In each screw jack of a pallet lift, a 40 mm bearing lies flush in the top of a steel block and has to be kept there while its 25 mm spindle turns. The block has three M5 threads on a 55 mm circle and reaches 35 mm from the spindle's axis at the front. A buffer ring, 28 x 44 mm, goes on top as the lift's lower stop: if this jack meets it first, the nut presses down with up to 13 kN, while the spindle pulls the bearing up with 9 kN. 800 are needed a year.

The two stop forces nearly face each other: the bearing pushes up inside 40 mm, and the buffer pushes down over almost the same ring. What is left presses the part onto its block, so the three screws only have to hold it in place. A flat ring of 3 mm S235 is enough, laser cut with its holes and zinc plated.

The 28 mm bore clears the turning spindle by 1.5 mm and matches the buffer's bore, so the buffer is backed over its whole face. The outside is 68 mm, which leaves almost 4 mm of metal beyond the 5.5 mm screw holes and stays 1 mm inside the block's front edge.

The model, in CadQuery:

```python
"""Bearing retainer."""

import cadquery as cq

SPINDLE_WAY = 28
RETAINER_D, RETAINER_T, RETAINER_PCD = 68, 3, 55
CLEAR = {3: 3.4, 4: 4.5, 5: 5.5, 6: 6.6, 8: 9, 10: 11, 12: 13.5}

result = (
    cq.Workplane("XY")
    .circle(RETAINER_D / 2)
    .circle(SPINDLE_WAY / 2)
    .extrude(RETAINER_T)
    .faces(">Z")
    .workplane(origin=(0, 0, RETAINER_T))
    .polarArray(RETAINER_PCD / 2, -90, 360, 3)
    .hole(CLEAR[5])
)
```
